- Ballast of 290 to 310 kg, hung under each rear floor of a slewing machine to balance its boom.
- Datum: the middle of four M16 bolts that come down through the floor, spaced 480 mm lengthwise and 556 mm across.
- It bears on pads at the bolts. Below the pads there are 88 mm to the frame's underside.
- The pocket reaches 407 mm lengthwise each way, 321 mm toward the machine's middle and 353 mm outward.
- Left side only: the engine's oil drain comes down 93 mm forward and 43 mm outboard of the datum, and needs a 100 mm passage.
- Load: its own weight, three times over on bumps.
- 120 a year; cost matters, strength hardly does.

Mass per euro decides this part, so it is flame-cut S235 plate, drilled and tapped, without further machining. Cast iron would need a pattern and is less dense.

The pocket is 88 mm deep; 80 mm plate uses nearly all of it. At 790 x 606 mm, with the drain hole cut out, it weighs 295 kg and keeps at least 12 mm from the pocket's walls. The 100 mm drain hole is needed on the left only, but cutting it in every piece costs about 5 kg and makes one part fit both sides.

Four blind M16 threads, 36 mm deep, take the bolts from above, so nothing hangs below the plate. Three times its weight is 8.7 kN, or 2.2 kN per bolt.

CAD program (CadQuery, mm):

```python
"""Counterweight."""

import cadquery as cq

M16 = 16
PITCH = {M16: 2.0}
CORE = {M16: 14.0}
WEIGHT_X = 2423
WEIGHT_Y = 597
WEIGHT_SIZE = (790, 606, 80)
WEIGHT_BOLTS = (480, 556)
ENGINE_AT = (2330, -640)
SUMP_WAY = 100


def tap(body, size, depth):
    """A blind tapped hole with its deeper core hole."""
    return body.cboreHole(CORE[size], size, depth, depth + 3 * PITCH[size])


part = (
    cq.Workplane("XY")
    .rect(*WEIGHT_SIZE[:2])
    .extrude(WEIGHT_SIZE[2])
    .edges("|Z")
    .fillet(20)
    .faces(">Z")
    .workplane(origin=(0, 0, WEIGHT_SIZE[2]))
    .pushPoints([(ENGINE_AT[0] - WEIGHT_X, ENGINE_AT[1] + WEIGHT_Y)])
    .hole(SUMP_WAY)
)
part = tap(part.rarray(*WEIGHT_BOLTS, 2, 2), M16, 36)

result = part
```
